In a cryopump's cold head, 80 g of 0.25 mm lead shot fills a phenolic displacer tube of 14 mm bore. This plug closes the tube's lower end and holds the shot, which starts 12 mm above that end on a felt pad. Helium must flow both ways between the shot and six 1.5 mm side holes in the tube, evenly spaced and centred 9.5 mm above the end. The displacer makes 144 double strokes of 13 mm a minute at about 15 K, and 300 plugs are needed each year.

The tube is phenolic, so the plug is too: both shrink alike on cooling and the glued joint is not pulled apart. It is turned from 15 mm rod to 13.9 mm, leaving 0.05 mm a side for glue, and is 12 mm long to meet the felt pad.

Gas has to turn from the shot to the side holes. Six 1.5 mm holes on a 9 mm circle go down 2.5 mm from the top and end in a groove round the plug, 2 mm wide and 7 mm across its floor, level with the tube's holes. The groove joins all twelve holes, so the plug can be glued in at any angle. Six holes of the same size on each side of the groove give the gas equal area, 10.6 mm², in and out.

Below the groove 8.5 mm of full diameter remains, and this long band of glue carries the shaking of the shot.

The part in OpenSCAD (millimetres):

```openscad
// Second plug.

$fn = 96;

BED_2_D = 14;
PLUG_2_L = 12;
PLUG_2_HOLE = 1.5;
OUTLET_2_AT = 9.5;

PLUG_2_D = BED_2_D - 0.1;
GROOVE_D = BED_2_D / 2;
GROOVE_W = 2;
HOLES_PCD = 9;
eps = 0.01;

module turned() {
    rotate_extrude()
        difference() {
            square([PLUG_2_D / 2, PLUG_2_L]);
            translate([GROOVE_D / 2, OUTLET_2_AT - GROOVE_W / 2])
                square([BED_2_D / 2, GROOVE_W]);
        }
}

// Holes from the top face down into the groove.
module holes() {
    for (k = [0 : 5])
        rotate([0, 0, 30 + 60 * k])
            translate([HOLES_PCD / 2, 0, OUTLET_2_AT])
                cylinder(d = PLUG_2_HOLE, h = PLUG_2_L - OUTLET_2_AT + eps);
}

difference() {
    turned();
    holes();
}
```
